This is the left wall of an engine stand on an airboat's deck, 200 a year. The datum is the middle of the wall's length at deck level; y runs forward and z up. The stand is 192 mm long, 190 mm wide and 162 mm high. M6 deck points lie 15 mm outside the wall at y ±70. The end walls join at y ±85, z 40 and 90, and the engine shelf at y -56, 0 and 56, z 118, all with 4 mm fasteners. A throttle servo bracket joins at y 14.4, z 96 and 139; hose and lead clips at y -35 and -61, z 140, and y 42, z 41. Two 13 mm sealed connectors sit at y 52, z 64 and y -54, z 89. A nut on the deck inside, at y -23, must be reachable with a spanner. When the boat is snatched up, the front edge takes about 105 N upward. Mud and petrol splash it.

Nearly everything on this wall is a hole in a flat face, so it is laser cut from 2 mm 5052 and needs one fold. Tumbling takes the burrs off, since hoses and leads run beside it.

The foot turns outward by 26 mm, which puts its two 6.6 mm holes where a key can reach them from above. The 105 N lift leaves through this foot and its M6 screws.

Twelve 4.2 mm holes take blind rivets for end walls, shelf, servo bracket and clips. Rivets suit thin sheet that can't be reached from behind later. The connectors get 13.3 mm holes.

The access opening is 62 × 68 mm, from y -36 to 26 and z 16 to 84, with 12 mm corners. It lies beside the nut and low enough for a spanner to reach down. It is kept short because of the connectors: at least 15 mm of sheet remains between opening and connector holes, for their nuts to seat on.

CAD program (FreeCAD, mm):

```python
"""Port stand side. y and z are from the brief's datum; x = 0 is the middle of the stand's width, so the wall's outer face lies at x -95."""

import FreeCAD as App
import Part
from FreeCAD import Vector
from math import sqrt

LIGHT = 1
THICK = 2
CLEAR = {3: 3.4, 4: 4.5, 5: 5.5, 6: 6.6}
RIVET_HOLE = 4.2
RIVET_IN = 11
CORNER_R = 3
HULL_H = 75
FLOOR = HULL_H + LIGHT
STAND_W, STAND_Y, STAND_L, STAND_TOP, STAND_FOOT = 190, 378, 192, 238, 26
STAND_H = STAND_TOP - FLOOR
STAND_FOOT_X, STAND_FOOT_DY = STAND_W / 2 + 15, 70
STAND_RIVET_Z = (116, 166)
STAND_RIVET_DY = (-56, 0, 56)
SHELF_Z = 205
WINDOW_Z = (92, 160)
WINDOW_R = 12
HAND_HOLE_L = 62
HAND_HOLE_Y = 373
SERVO_OUTLETS, STOP_OUTLET = [(1, 420, 173), (-1, 430, 140)], (-1, 324, 165)  # side, y, z: rudder and throttle; stop relay
ENGINE_Y = 360
SERVO_EAR_T = 2.5
SERVO_TIP = 15.4
HORN_TOP = SERVO_TIP + 1.5
BALL_W = 6
BALL_WASHER = 0.5
BALL_OFF = BALL_W / 2 + BALL_WASHER
THROTTLE_Y = 387.5
THROTTLE_EAR_Y = THROTTLE_Y + BALL_OFF + HORN_TOP
POST_RIVET_IN = 13
POST_RIVET_Z = (172, 215)
POST_Y = THROTTLE_EAR_Y - SERVO_EAR_T
STOP_LEAD_Y = 304
STAND_CLIP_Z = 216
TWIN_HOLE = 13
HOSE_Z = (107, 262)
NIPPLE_PITCH = 7
CLIP_HOLE = 13.5
CLIP_Y = 420
CLIP_Z = 216
HOSE_LOW_Z = HOSE_Z[0] - NIPPLE_PITCH / 2
HOSE_UP_Y = ENGINE_Y - NIPPLE_PITCH / 2
PORT_PLAY = 0.3
INLET_D = 13
X = Vector(1, 0, 0)
SIDES = (-1, 1)  # port, starboard

STAND_IN = STAND_W / 2 - THICK
WALL_RIVETS = {k: [(k * (STAND_L / 2 - RIVET_IN), z - FLOOR) for z in STAND_RIVET_Z] for k in SIDES}  # aft, front
SHELF_RIVETS = [(y, SHELF_Z - FLOOR - RIVET_IN) for y in STAND_RIVET_DY]
POST_RIVETS = [(POST_Y - POST_RIVET_IN, z) for z in POST_RIVET_Z]
CLIP_RIVETS = [(HOSE_UP_Y - CLIP_HOLE, CLIP_Z), (CLIP_Y, HOSE_LOW_Z + CLIP_HOLE), (STOP_LEAD_Y + TWIN_HOLE, STAND_CLIP_Z)]
side = -1
window_y = HAND_HOLE_Y
window_l = HAND_HOLE_L
rivets = POST_RIVETS + CLIP_RIVETS

outlets = [(y, z) for s, y, z in (*SERVO_OUTLETS, STOP_OUTLET) if s == side]


def at(x, z):
    """Point of the section, at the aft end; x is measured outward from the middle of the stand."""
    return Vector(side * x, -STAND_L / 2, z)


def bend(r):
    """Quarter arc of the bend between wall and foot."""
    x, z = STAND_IN + 2 * THICK, 2 * THICK
    return Part.Arc(at(x - r, z), at(x - r / sqrt(2), z - r / sqrt(2)), at(x, z - r)).toShape()


def line(a, b):
    return Part.LineSegment(a, b).toShape()


# wall and foot, folded from one sheet
wall_out = STAND_IN + THICK
bend_x = STAND_IN + 2 * THICK
foot_end = wall_out + STAND_FOOT
section = Part.Wire([
    line(at(STAND_IN, STAND_H), at(STAND_IN, 2 * THICK)),
    bend(2 * THICK),
    line(at(bend_x, 0), at(foot_end, 0)),
    line(at(foot_end, 0), at(foot_end, THICK)),
    line(at(foot_end, THICK), at(bend_x, THICK)),
    bend(THICK),
    line(at(wall_out, 2 * THICK), at(wall_out, STAND_H)),
    line(at(wall_out, STAND_H), at(STAND_IN, STAND_H)),
])
part = Part.Face(section).extrude(Vector(0, STAND_L, 0))

# top corners of the wall
corners = [e for e in part.Edges
           if e.CenterOfMass.z > STAND_H - 0.01 and abs(e.CenterOfMass.y) > STAND_L / 2 - 0.01]
part = part.makeFillet(CORNER_R, corners)

# holes in the wall
cut_x = side * STAND_IN - 2 * THICK
cut_l = 4 * THICK
wall_rivets = WALL_RIVETS[-1] + WALL_RIVETS[1] + SHELF_RIVETS + [(y - STAND_Y, z - FLOOR) for y, z in rivets]
holes = [Part.makeCylinder(RIVET_HOLE / 2, cut_l, Vector(cut_x, y, z), X) for y, z in wall_rivets]
holes += [Part.makeCylinder((INLET_D + PORT_PLAY) / 2, cut_l, Vector(cut_x, y - STAND_Y, z - FLOOR), X) for y, z in outlets]

window = Part.makeBox(cut_l, window_l, WINDOW_Z[1] - WINDOW_Z[0],
                      Vector(cut_x, window_y - STAND_Y - window_l / 2, WINDOW_Z[0] - FLOOR))
holes.append(window.makeFillet(WINDOW_R, [e for e in window.Edges if e.BoundBox.XLength > cut_l / 2]))

# screw holes in the foot
holes += [Part.makeCylinder(CLEAR[6] / 2, 3 * THICK, Vector(side * STAND_FOOT_X, k * STAND_FOOT_DY, -THICK)) for k in SIDES]

result = part.cut(holes)
Part.show(result)
```
